Between the chassis and the cover of a window cleaning robot this seal closes a suction chamber at up to 3,800 Pa below the room, in damp air. The chassis wall is 1.8 mm thick and ends 1 mm under the flat cover, which twelve screws pull down onto solid bosses, four of them through the fan housing. With the robot's middle as the datum, the wall's centre line runs through (31, 25), (18.5, 36), (18.5, 60), (-10, 79), (-34, 79), (-34, 36) and (-31, 26) mm, then through the same points turned by 180 degrees. Where this line would come within 26.1 mm of (0, 69) or (0, -69), it follows that radius instead. Corners are rounded by 3.5 mm. Outside the centre line 2.2 mm are free. One goes into each robot, 60,000 a year.

The bosses fix the gap at 1 mm however hard the screws are driven, so the seal only has to fill it and follow small errors of the two mouldings. Closed-cell foam of 1.5 mm is squeezed by a third, which seals a few kilopascals without bending the cover between its screws. Open cells would still let air through at that squeeze, and soak up water.

The strip is 3.2 mm wide on a wall of 1.8 mm. It reaches 2 mm outside the wall's centre line and 1.2 mm inside, so it still covers the wall if it is stuck on slightly off. On the outside it keeps 0.2 mm from the edge of its room.

I cut it as one closed ring with a steel-rule die. A straight strip would be cheaper in material, but it would need a joint that can leak, and careful laying by hand round two deep bays. The ring is glued to the cover, which then goes on as one piece.

The part in build123d (millimetres):

```python
"""Chamber gasket."""

from build123d import *

DISC_Y = 69  # each disc's axis from the middle
CHAMBER = [(31, 25), (18.5, 36), (18.5, 60), (-10, 79), (-34, 79), (-34, 36), (-31, 26)]  # the middle of its wall; the rear half is the same, turned
CHAMBER_BAY = 26.1  # its wall runs round each gear room at this radius
CHAMBER_CORNER = 3.5
GASKET = 1.5
GASKET_WIDE = 4


def both_ends(points):
    return [(way * x, way * y) for way in (1, -1) for x, y in points]


def chamber(more):
    """The suction chamber's plan, that far outside the middle of its wall."""
    with BuildSketch() as plan:
        Polygon(*both_ends(CHAMBER), align=None)
        with Locations(*both_ends([(0, DISC_Y)])):
            Circle(CHAMBER_BAY, mode=Mode.SUBTRACT)
        fillet(plan.vertices(), CHAMBER_CORNER)
        offset(amount=more)
    return plan.sketch


with BuildPart() as gasket:
    with BuildSketch():
        add(chamber(GASKET_WIDE / 2))
        add(chamber(-GASKET_WIDE / 2 + 0.8), mode=Mode.SUBTRACT)
    extrude(amount=GASKET)

result = gasket.part
```
